Users clip an air hose along the robot's forearm, and the clip needs something to screw to. The forearm is a 6061 tube, 98 mm outside with a 2.5 mm wall. It is sealed, so nothing may pierce it, and it is painted after everything on it is joined.

The clip's foot is 36 x 12 mm, long side along the tube, with two M3 screws 24 mm apart that reach 4.5 mm in. A collar at the tube's end stands at a radius of 56.5 from the tube's axis. The clip's foot should sit no lower than that, so that a straight hose passes over. A snagged hose may pull with 50 N. Coolant splashes it. Quantity: 400 a year.

A 2.5 mm wall is too thin for an M3 thread and may not be pierced, so the thread needs its own metal on top. I use a small block of 6061, the tube's own alloy, so that it welds on and takes the same paint.

The face is 38 x 13 mm with 3 mm corners, just larger than the clip's foot. It stands 8 mm above the tube, at a radius of 57, which is half a millimetre above the collar. The underside is milled to the tube's 98 mm diameter, so the block sits without rocking and the weld has no gap to fill.

The M3 threads are 4.5 deep and their tap drill goes to 6, which leaves 2 mm of metal over the tube. A 0.5 mm chamfer round the face helps the paint hold at the edge. It is milled from bar.

CAD program (CadQuery, mm):

```python
"""Forearm pad."""

import cadquery as cq

PAINTED_EDGE = 0.5
PITCH = {2: 0.4, 2.5: 0.45, 3: 0.5, 4: 0.7, 5: 0.8, 6: 1, 8: 1.25, 12: 1.75}
TAP_DRILL = {2: 1.6, 2.5: 2.05, 3: 2.5, 4: 3.3, 5: 4.2, 6: 5, 8: 6.8, 12: 10.2}
TUBE_D = 98
TUBE_PAD_HEIGHT = 8
PAD_LENGTH, PAD_WIDTH, PAD_CORNER, PAD_HOLES, PAD_THREAD = 38, 13, 3, 24, 4.5


def drill(spots, d, depth):
    return cq.Workplane("XY").pushPoints(spots).circle(d / 2).extrude(-depth)


def tap_blind(body, spots, screw, depth):
    """A thread down from z = 0, with the tap drill three pitches deeper."""
    body = body.cut(drill(spots, TAP_DRILL[screw], depth + 3 * PITCH[screw]))
    return body.cut(drill(spots, screw, depth))


PAD_SPOTS = [(-PAD_HOLES / 2, 0), (PAD_HOLES / 2, 0)]


def make_forearm_pad():
    """A pad saddled on the tube; its face is z = 0, and the tube's axis runs along X at z = -57."""
    tube = (
        cq.Workplane("YZ")
        .center(0, -TUBE_PAD_HEIGHT - TUBE_D / 2)
        .circle(TUBE_D / 2)
        .extrude(PAD_LENGTH, both=True)
    )
    pad = (
        cq.Workplane("XY")
        .rect(PAD_LENGTH, PAD_WIDTH)
        .extrude(-TUBE_PAD_HEIGHT - 1)
        .edges("|Z")
        .fillet(PAD_CORNER)
        .faces(">Z")
        .edges()
        .chamfer(PAINTED_EDGE)
        .cut(tube)
    )
    return tap_blind(pad, PAD_SPOTS, 3, PAD_THREAD)


result = make_forearm_pad()
```
